This is the head of a 3.5 kW propane burner for pans. It spreads the gas mixture into a ring of flames.

Datum: the centre of the drip pan's floor, top side.
- The mixing tube comes up through the centre: 25 mm outside, 23 mm bore, ending 23 mm above the floor.
- Three 4.2 mm tapping screws, evenly spaced on an 88 mm circle, hold the head through the pan to a flange below.
- Air holes in the pan begin 57 mm from the centre and must stay open.
- A spark wire ends 39 mm from the centre, 25 mm up. The spark must jump 3 to 5 mm to the head, close to a port.
- The pot's base is 67 mm up.
- Spills must not run into the ports.
- Metal temperature about 400 °C.

Needed: 20,000 a year.

At 400 °C and with salty spills, 304 stainless is the safe sheet. The head is a drawn cap, 0.8 mm thick, trimmed and then pierced, with a lid of the same sheet spot-welded on top.

The spark wire sets the diameter: 70 mm puts the wall 4 mm from its tip. The cap is 30 mm high, which leaves 6 mm between the tube's end and the roof, so the mixture can turn outward freely.

Thirty 3 mm ports sit in the side wall, 22 mm above the floor and just under the spark. A closed roof keeps falling drops out of them, and the lid keeps off what would run down the wall. They total 212 mm², or 16.5 W/mm², and lie 7.3 mm apart, so flame can pass from one to the next.

A flat brim with three 4.8 mm holes takes the screws. It ends at 50 mm radius, 7 mm short of the air holes.

The roof ends flush with the wall. With no overhang to drip from, spills would run down over the ports and could enter them, so the head has a lid: a 0.8 mm disc of 304, 78 mm across, with a rim that reaches 2 mm below the disc. It is spot-welded to three bumps, pressed 4 mm up from the roof so that the lid itself has no hollows to hold salt. The rim's edge is 32 mm up, 8.5 mm above the tops of the ports, which leaves the flames room to come out beneath it.

Spills drip 4 mm outside the wall. That is right above the spark wire's tip, where a drop could bridge the gap, so over the wire the rim is turned up instead, 3 mm high and 20 mm long, and spills drip to either side. The wire stands opposite a screw; a turned-up stretch opposite each of the three lets the head go on any way round. These stretches are straight and 37 mm from the centre, so the wire passes them by 2 mm when it is put in from above, after the head. The lid is over 8 mm from the wire, twice as far as the wall is, so the spark still jumps to the wall.

The lid ends 1 mm short of the screws' 8 mm heads, so they need a long, slim driver bit. Its highest edge is 38 mm up, 29 mm below the pot.

The part in FreeCAD (millimetres):

```python
"""Burner crown."""

import math

import FreeCAD as App
import Part
from FreeCAD import Vector

SKIN = 0.8
CLEAR = 4.8
CROWN_D = 70
CROWN_HIGH = 30
CROWN_RIM = 50
CROWN_BOLTS = 44
CROWN_BEND = 3  # inside radius
CROWN_PORT_D, CROWN_PORTS = 3, 30
LID_D, LID_GAP, LID_RIM = 78, 4, 2  # width, height above the roof, and the rim's reach below the disc
BUMP_AT, BUMP_FOOT, BUMP_TOP = 18, 12, 5  # distance from the centre, and radii
LIP_AT, LIP_LONG, LIP_HIGH = 37, 20, 3  # where the rim is turned up
LIP_SLIT = 0.2  # the lip is sheared free of the rim

wall = CROWN_D / 2
outer_bend = CROWN_BEND + SKIN


def profile(*corners):
    """Face in the XZ plane from its square corners, each given as x, z and bend radius."""
    edges = []
    for i, (x, z, bend) in enumerate(corners):
        before = corners[i - 1]
        after = corners[(i + 1) % len(corners)]
        corner = Vector(x, 0, z)
        next_corner = Vector(after[0], 0, after[1])
        back = (Vector(before[0], 0, before[1]) - corner).normalize()
        ahead = (next_corner - corner).normalize()
        if bend:
            middle = corner + (back + ahead) * (bend * (1 - math.sqrt(0.5)))
            arc = Part.Arc(corner + back * bend, middle, corner + ahead * bend)
            edges.append(arc.toShape())
        edges.append(Part.makeLine(corner + ahead * bend, next_corner - ahead * after[2]))
    return Part.Face(Part.Wire(edges))


def around(shape, start, count=3):
    """Copies of a shape about the Z axis."""
    return [
        shape.rotated(Vector(0, 0, 0), Vector(0, 0, 1), start + i * 360 / count)
        for i in range(count)
    ]


# Section of the folded sheet, turned about the Z axis
crown = profile(
    (CROWN_RIM, SKIN, 0),
    (wall, SKIN, CROWN_BEND),
    (wall, CROWN_HIGH, outer_bend),
    (0, CROWN_HIGH, 0),
    (0, CROWN_HIGH - SKIN, 0),
    (wall - SKIN, CROWN_HIGH - SKIN, CROWN_BEND),
    (wall - SKIN, 0, outer_bend),
    (CROWN_RIM, 0, 0),
).revolve(Vector(0, 0, 0), Vector(0, 0, 1), 360)

# Ports around the wall
port = Part.makeCylinder(CROWN_PORT_D / 2, 8, Vector(wall - 4, 0, 22), Vector(1, 0, 0))
ports = around(port, 0, CROWN_PORTS)

# Bolt holes in the rim
bolts = around(Part.makeCylinder(CLEAR / 2, 4, Vector(CROWN_BOLTS, 0, -2)), 0)

# Bumps pressed up from the roof, to carry the lid
bump = Part.makeCone(BUMP_FOOT, BUMP_TOP, LID_GAP, Vector(BUMP_AT, 0, CROWN_HIGH))
crown = crown.fuse(around(bump, 0))
crown = crown.cut(around(bump.translated(Vector(0, 0, -SKIN)), 0))

# Lid: spills drip from its rim, outside the wall
lid_edge = LID_D / 2
lid_low = CROWN_HIGH + LID_GAP
lid_top = lid_low + SKIN
lid_bend = 2 * SKIN  # outside radius
lid = profile(
    (0, lid_low, 0),
    (lid_edge - SKIN, lid_low, SKIN),
    (lid_edge - SKIN, lid_low - LID_RIM, 0),
    (lid_edge, lid_low - LID_RIM, 0),
    (lid_edge, lid_top, lid_bend),
    (0, lid_top, 0),
).revolve(Vector(0, 0, 0), Vector(0, 0, 1), 360)

# Opposite each screw the rim is turned up, to keep drops off the spark wire
notch = Part.makeBox(
    10,
    LIP_LONG + 2 * LIP_SLIT,
    10,
    Vector(LIP_AT - lid_bend, -LIP_LONG / 2 - LIP_SLIT, lid_low - 5),
)
lip = profile(
    (LIP_AT - lid_bend - 1, lid_low, 0),
    (LIP_AT, lid_low, lid_bend),
    (LIP_AT, lid_top + LIP_HIGH, 0),
    (LIP_AT - SKIN, lid_top + LIP_HIGH, 0),
    (LIP_AT - SKIN, lid_top, SKIN),
    (LIP_AT - lid_bend - 1, lid_top, 0),
).extrude(Vector(0, LIP_LONG, 0))
lip = lip.translated(Vector(0, -LIP_LONG / 2, 0))
lid = lid.cut(around(notch, 60)).fuse(around(lip, 60))

result = crown.cut(ports).cut(bolts).fuse(lid).removeSplitter()
Part.show(result)
```
